- Equipment tray inside a small quadcopter: it carries the flight board above the battery and guides the battery. One per aircraft, 50,000 a year.
- Datum: body centreline, midway between the front and rear arm hinges, at the level of the ground that the aircraft stands on; y runs to the tail, z up.
- It is clamped between shell posts at (±13, -50) and (±13, 56), from z = 47.4 to 48.4, by 1.7 mm screws. The lower posts are 5.6 mm across at the top, and collars under the deck fit over them.
- Flight board: underside at z = 50.4, 1.4 mm screws at (±13.5, -31) and (±13.5, 21). Seating a plug pushes it with 8 N.
- A power switch hangs under the board at y = 12. Its back is at x = 12.95 and it reaches down to z = 46.9. A thumb may push it inward with 20 N.
- Battery: 12.8 mm wide, top at z = 46.2, slides in along y from the tail up to y = -14.
- Battery plug: two ears at (±7, -17), top face at z = 43, 1.4 mm screws.
- Two supply leads rise to the board at y = -25.2.
- A 1.2 mm video lead with a plug 6 mm wide comes up through the deck at y = -40.5.

The posts leave exactly 1 mm, so the deck is a 1 mm ABS plate, moulded, and its stiffness must come from what hangs below it. Two walls 22 mm deep do that and guide the battery as well. They stand 13 mm apart at the deck and thin from 1.4 mm with their draft. Ahead of the battery they run on, shallower, to the front posts as ribs.

Three cross ribs end at z = 46.4, 0.2 mm over the battery, and keep it down.

The deck is cut back to a spine with arms to the screws. Bosses lift the board by 2 mm, and pairs of ribs under its four brackets take the push of a plug. Two longer bosses reach down to the battery plug's ears.

One tongue of the deck ends at x = 12.8, 0.15 mm behind the switch, and a drop of epoxy fills that gap, to take a hard thumb's push off the solder. An open gap would not close in time: at 20 N the board bends by only some hundredths of a millimetre, and its 1.6 mm holes leave it 0.1 mm of play on the screws, so the solder would take the whole 20 N. The drop is put in from below, once the board is screwed down and before the tray goes in; the epoxy is a thick one, which doesn't creep into the switch. The push comes 1.75 mm below the board and the tongue's middle lies 2.5 mm below it, so the tongue takes 20 x 1.75 / 2.5 = 14 N and the solder 6 N. The price is that board and tray are then replaced together.

A 9 x 5 mm opening lets the supply leads through, and the foremost of the three 9 x 12 mm openings the video lead.

CAD program (CadQuery, mm):

```python
"""Tray."""

import math
import cadquery as cq

DRAFT = 1.0
RIB_DRAFT = 0.6
POSTS = [(sx * 13, y) for y in (-50, 56) for sx in (-1, 1)]
SHELL_SCREW = (1.7, 6)
SMALL_SCREW = (1.4, 5)
BOARD_SCREW = (1.4, 4)
WELL_D = 3.6
SMALL_BOSS_D = 3.2
PACK_Z = 29.5
PACK_NOSE_Y = -14
PACK_W = 12.8
PACK_H = 33.4
PACK_FLOOR = PACK_Z - PACK_H / 2 - 0.1  # the rails that it slides on
PLUG_D, PLUG_EAR_X, PLUG_EAR_Z = 6, 7, 43
DECK_Z, DECK_T, DECK_W, TUNNEL_DEPTH, TUNNEL_RIBS = 47.4, 1, 16.8, 22, (-9, 17, 48)
FLIGHT_Y = -5
FLIGHT_Z = 50.4
FLIGHT_HOLES = [(sx * 13.5, sy * 26) for sx in (-1, 1) for sy in (-1, 1)]
POWER_PAD = (3, -20.2)
BUTTON_Y = 12
SWITCH_X = 14.7


def drafted(points, w, h, z0, z1, taper=DRAFT):
    """Extrudes rectangles from z0 to z1, where they are smaller by their draft."""
    return cq.Workplane("XY", origin=(0, 0, z0)).pushPoints(points).rect(w, h).extrude(z1 - z0, taper=taper)


def posts(points, d, z0, z1, taper=DRAFT):
    """Round posts or holes, d across at z0, that narrow toward z1."""
    height = abs(z1 - z0)
    base, up = cq.Vector(0, 0, z0), cq.Vector(0, 0, math.copysign(1, z1 - z0))
    if taper:
        tip = d / 2 - height * math.tan(math.radians(taper))
        post = cq.Solid.makeCone(d / 2, tip, height, base, up)
    else:
        post = cq.Solid.makeCylinder(d / 2, height, base, up)
    return cq.Workplane("XY").pushPoints(points).eachpoint(lambda loc: post.moved(loc))


def pilots(points, screw, z0, z1):
    """Cored holes for thread-forming screws that enter at z0, with a lead-in; they are 0.8 of the screw."""
    holes = posts(points, 0.8 * screw[0], z0, z1, 0)
    return holes.union(posts(points, 0.8 * screw[0] + 0.3, z0, z0 + math.copysign(0.25, z1 - z0), 40))


def rounded(points, w, h, r):
    """Pads or windows as thick as the deck, with round corners."""
    return drafted(points, w, h, DECK_Z, DECK_Z + DECK_T, taper=0).edges("|Z").fillet(r)


flight = [(x, y + FLIGHT_Y) for x, y in FLIGHT_HOLES]
ears = [(sx * PLUG_EAR_X, PACK_NOSE_Y - PLUG_D / 2) for sx in (-1, 1)]
front, rear, top = POSTS[0][1], POSTS[-1][1], DECK_Z + DECK_T

tray = (
    cq.Workplane("XY", origin=(0, 0, DECK_Z))
    .moveTo(0, (front + rear) / 2)
    .rect(DECK_W, rear - front)
    .extrude(DECK_T)
    .pushPoints([(0, front), (0, rear)])
    .slot2D(2 * POSTS[1][0] + 7.8, 7.8)
    .extrude(DECK_T)
    .pushPoints([(0, y) for _, y in flight[:2]])
    .slot2D(2 * flight[-1][0] + 6, 6)
    .extrude(DECK_T)
    .pushPoints([(0, ears[0][1])])
    .slot2D(2 * PLUG_EAR_X + 5, 5)
    .extrude(DECK_T)
)
# backs the power switch against a thumb, through the drop of epoxy that fills the 0.15 between them
tray = tray.union(rounded([((SWITCH_X - 1.9) / 2, BUTTON_Y)], SWITCH_X - 1.9, 6, 1))
tray = tray.cut(rounded([(0, FLIGHT_Y + POWER_PAD[1])], 9, 5, 1))  # way of the supply leads
tray = tray.cut(rounded([(0, y) for y in (-40.5, 0, 35)], 9, 12, 2))

inner, low = PACK_W / 2 + 0.1, DECK_Z - TUNNEL_DEPTH
# the tunnel's walls run on to the front posts as ribs
walls = [(sx * (inner + 0.7), (front + rear + 2) / 2) for sx in (-1, 1)]
tray = tray.union(drafted(walls, 1.4, rear + 2 - front, DECK_Z, low, taper=RIB_DRAFT))
tray = tray.cut(
    cq.Workplane("YZ")
    .polyline([
        (front - 1, PLUG_EAR_Z + 0.2),
        (PACK_NOSE_Y + 1, PLUG_EAR_Z + 0.2),
        (PACK_NOSE_Y + 2, low - 1),
        (front - 1, low - 1),
    ])
    .close()
    .extrude(DECK_W, both=True)
)
# they keep the pack down on its rails
tray = tray.union(
    drafted([(0, y) for y in TUNNEL_RIBS], 2 * inner + 1, 1.2, DECK_Z, 2 * PACK_Z - PACK_FLOOR + 0.1)
)

# ribs under the board's four brackets, for the push that seats a plug; the rear ones end at the tunnel
root, tip = inner + 0.6, flight[-1][0] + 0.8
front_ribs = [(0, flight[0][1] + aside) for aside in (-2.2, 2.2)]
rear_ribs = [(sx * (root + tip) / 2, flight[1][1] + aside) for sx in (-1, 1) for aside in (-2.2, 2.2)]
tray = tray.union(drafted(front_ribs, 2 * tip, 1.2, DECK_Z, DECK_Z - 2.5))
tray = tray.union(drafted(rear_ribs, tip - root, 1.2, DECK_Z, DECK_Z - 2.5))
tray = tray.union(
    drafted([(0, front)], 2 * POSTS[1][0] - WELL_D - 3, 1.2, DECK_Z, PLUG_EAR_Z - 0.2, taper=RIB_DRAFT)
)

tray = (
    tray.union(posts(POSTS, 7.7, DECK_Z, DECK_Z - 1.5))
    .cut(posts(POSTS, WELL_D + 2.2, DECK_Z, DECK_Z - 2, -3))
    .cut(posts(POSTS, SHELL_SCREW[0] + 0.2, DECK_Z - 1, top + 1, 0))
    .union(posts(flight, SMALL_BOSS_D + 0.2, top, FLIGHT_Z))
    .cut(pilots(flight, BOARD_SCREW, FLIGHT_Z, DECK_Z - 1))
    .union(posts(ears, SMALL_BOSS_D + 0.2, DECK_Z, PLUG_EAR_Z))
    .cut(pilots(ears, SMALL_SCREW, PLUG_EAR_Z, DECK_Z + 0.1))
)

result = tray
```
